Around a mobile robot's base runs a horizontal slot through which two safety scanners look out. Please design the slot's floor, one per robot, 50 a year. Origin: the robot's middle, x along, y across.

The covers' inner faces enclose 1,007 x 653 mm with 58.5 mm corners. The slot's back wall, 1.5 mm steel sheet, stands on top. Its outer faces lie at x = ±422 and y = ±248, cut off by 83 mm at the two scanner corners.

The scanners stand at (-436, -268) and (436, 268), facing out along the diagonals. Each is 96 wide and reaches 45 behind its centre, and must slide out diagonally. M4 threads wait below at (±381, ±309.5) and (±486.5, ±140), and in two stays: x = 87, 129, 171 at y = -305.5, and the same turned by 180°. Hands touch the edges; the load is light.

With little load, 1.5 mm DC01 sheet is enough. One laser-cut ring keeps the slot's floor flat and in one plane all round, and it is coated after the back wall is welded on.

Outside it follows the covers with 0.2 mm of room. Inside, the opening ends 6.5 mm behind the wall's inner face at the ends and 1.5 mm at the sides, so the wall stands fully on the sheet.

At the scanner corners the ring is notched from outside, 102 wide and to 48 behind the scanner's centre. That leaves 3 mm round the housing and a free way out along the diagonal. A strip about 42 mm wide remains behind each notch, so the ring stays one piece.

Fourteen 4.5 mm holes take the M4 screws. The cut edges are broken by 0.3 mm for the hands. That alone would not blunt the four 45° points that the notches leave at the ring's outer edge, and these lie bare when a scanner is taken out. So they are rounded to a radius of 3 mm in the laser's outline.

CAD program (CadQuery, mm):

```python
"""Ledge. The shelf of the scanner slot, between skirts and waist. It is open at two corners, where a scanner slides out once the end skirt is off."""

import cadquery as cq

LENGTH, WIDTH, CORNER = 1010, 656, 60
SHEET = 1.5
EDGE_BREAK = 0.3  # brushed on the cut edges that a hand meets
POINT_RADIUS = 3  # on the 45° points beside the notches, which lie bare when a scanner is taken out
END_X, SIDE_Y = LENGTH / 2 - SHEET, WIDTH / 2 - SHEET  # inner faces of the covers
SKIRT_SCREW_X = 381
END_SCREW_Y = 140
WAIST_X, WAIST_Y, WAIST_CUT = 422, 248, 83
STAY_X, STAY_PITCH, STAY_HOLE = 129, 42, 21  # three screws in the ledge
SCANNER_X, SCANNER_Y, SCANNER_D, SCANNER_BACK = 436, 268, 96, 45
BRACKET_HOLE = 17
CLEAR = {2.5: 2.9, 3: 3.4, 4: 4.5, 5: 5.5, 6: 6.6, 8: 9}

LEDGE_SCREWS = [
    *((i * SKIRT_SCREW_X, j * (SIDE_Y - BRACKET_HOLE)) for i in (-1, 1) for j in (-1, 1)),
    *((i * (END_X - BRACKET_HOLE), j * END_SCREW_Y) for i in (-1, 1) for j in (-1, 1)),
]
STAY_SCREWS = [(s * (STAY_X + k * STAY_PITCH), s * (STAY_HOLE - SIDE_Y)) for s in (-1, 1) for k in (-1, 0, 1)]


def plan(inset=0):
    """The body's outline, seen from above, as a sheet."""
    return (
        cq.Workplane("XY")
        .rect(LENGTH - 2 * inset, WIDTH - 2 * inset)
        .extrude(SHEET)
        .edges("|Z")
        .fillet(CORNER - inset)
    )


def at_point(edge):
    """At a scanner's corner, on the outer edge."""
    p = edge.Center()
    return p.x * p.y > 0 and (abs(p.x) > END_X - 1 or abs(p.y) > SIDE_Y - 1)


x, y, cut = WAIST_X - 8, WAIST_Y - 3, WAIST_CUT
side, back = SCANNER_D / 2 + 3, SCANNER_BACK + 3

opening = (
    cq.Workplane("XY")
    .polyline([(-x, -y + cut), (-x + cut, -y), (x, -y), (x, y - cut), (x - cut, y), (-x, y)])
    .close()
    .extrude(SHEET)
)

notch = (
    cq.Workplane("XY")
    .box(3 * side + back, 2 * side, SHEET, centered=(False, True, False))
    .translate((-3 * side, 0, 0))
    .edges("|Z and >X")
    .fillet(4)
    .rotate((0, 0, 0), (0, 0, 1), 45)
    .translate((-SCANNER_X, -SCANNER_Y, 0))
)

ledge = (
    plan(SHEET + 0.2)
    .cut(opening)
    .cut(notch)
    .cut(notch.rotate((0, 0, 0), (0, 0, 1), 180))
)
ledge = ledge.edges("|Z").filter(at_point).fillet(POINT_RADIUS)
ledge = ledge.faces("|Z").edges().chamfer(EDGE_BREAK)

result = (
    ledge.faces(">Z")
    .workplane(origin=(0, 0, 0))
    .pushPoints(LEDGE_SCREWS + STAY_SCREWS)
    .hole(CLEAR[4])
)
```
